One side of a robot's wrist turns in a fork on a ball bearing, and a small gearbox must sit inside that same bearing. This part joins wrist, bearing and gearbox. Distances are from the wrist's side face, outward.
- Wrist: 68 mm bore, and twelve M3 threads on a 74 mm circle, 5.8 mm deep.
- Gearbox: flange 80 mm across and 19 long, seated at 6 mm, with twelve through holes on the same circle. Its 60 mm output reaches 7.5 mm inward from the seat and turns, with 16 N m at most.
- Fork: seal lip of 85 mm at 4–9; bearing 85 x 110 x 13 at 9–22. The bearing must not creep outward.
- Radial load up to 1.8 kN; swings ±130° at 360 degrees a second.
- Dust outside, grease inside.
- Make 400 a year.

Between the 80 mm gearbox and the 85 mm bearing there is only 2.5 mm of wall. The part is a thin cup, turned from 7075 hollow bar, and the gearbox's flange fills it and backs the wall under the bearing.

A 3 mm spigot centres it in the wrist's bore. Its floor is 6 mm thick and puts the gearbox at the right distance. A 62 mm hole in the floor clears the turning output by 1 mm all round.

Twelve M3 x 30 screws pass through gearbox and floor into the wrist, so one set clamps all three. They hold 12 × 3.1 kN × 0.15 × 37 mm = 206 N m, against the gearbox's 16. Liquid gasket on both faces of the floor keeps the grease in.

At the outer end a collar 90 mm across and 2 mm thick stands 0.2 mm off the bearing and keeps it in. The surface is hard anodised, because the seal's lip runs straight on it.

The part goes in from outside, against that lip, which is narrower than the journal until it is stretched. A plain 0.5 mm chamfer would leave the leading edge 84 mm across at the wrist's face, and could fold or cut the lip. So the edge has a lead-in at 30° to the axis, from 80.5 mm across at the face to full size 3.9 mm further out, just short of the seal. Outside the screw holes this leaves 1.5 mm of face for the liquid gasket.

The part in CadQuery (millimetres):

```python
"""Wrist journal. Seats the gearbox and runs in the fork's bearing and seal; its collar keeps that bearing in."""

import cadquery as cq

EDGE = 0.5  # chamfers of turned edges
FIT = 0.04
CLEAR = {3: 3.4}
WAVE_6_FLANGE, WAVE_6_PCD, WAVE_6_SCREW, WAVE_6_OUTPUT = 80, 74, 3, 60
FORK_HALF = 68
FORK_BEARING = (85, 110, 13)
WRIST_HALF = 46
JOURNAL_SPIGOT = 68
JOURNAL_FLOOR = 6
CLAMP_GAP = 0.2
LIP_ENTRY, LIP_ENTRY_END = 80.5, 3.9  # lead-in for the seal's lip, 30 degrees to the axis: diameter at the wrist's face, and where it reaches full size

JOURNAL_START = -3
JOURNAL_END = FORK_HALF - WRIST_HALF + CLAMP_GAP
TOP = JOURNAL_END + 2

spigot = (JOURNAL_SPIGOT - FIT) / 2
seat = (FORK_BEARING[0] - 0.02) / 2
collar = (FORK_BEARING[0] + 5) / 2
bore = (WAVE_6_OUTPUT + 2) / 2
recess = WAVE_6_FLANGE / 2

# Half the section, as corners (radius, height)
body = (
    cq.Workplane("XZ")
    .polyline([
        (spigot - EDGE, JOURNAL_START),
        (spigot, JOURNAL_START + EDGE),
        (spigot, 0),
        (seat, 0),
        (seat, JOURNAL_END),
        (collar - EDGE, JOURNAL_END),
        (collar, JOURNAL_END + EDGE),
        (collar, TOP - EDGE),
        (collar - EDGE, TOP),
        (recess + EDGE, TOP),
        (recess, TOP - EDGE),
        (recess, JOURNAL_FLOOR),
        (bore + EDGE, JOURNAL_FLOOR),
        (bore, JOURNAL_FLOOR - EDGE),
        (bore, JOURNAL_START + EDGE),
        (bore + EDGE, JOURNAL_START),
    ])
    .close()
    .revolve(360, (0, 0, 0), (0, 1, 0))
)

full = FORK_BEARING[0] / 2
lead_in = (
    cq.Workplane("XZ")
    .polyline([
        (LIP_ENTRY / 2, -1),
        (LIP_ENTRY / 2, 0),
        (full, LIP_ENTRY_END),
        (full + 1, LIP_ENTRY_END),
        (full + 1, -1),
    ])
    .close()
    .revolve(360, (0, 0, 0), (0, 1, 0))
)  # the lip's lead-in

screws = (
    cq.Workplane("XY", origin=(0, 0, -1))
    .polarArray(WAVE_6_PCD / 2, 15, 360, 12)
    .circle(CLEAR[WAVE_6_SCREW] / 2)
    .extrude(JOURNAL_FLOOR + 2)
)

result = body.cut(lead_in).cut(screws)
```
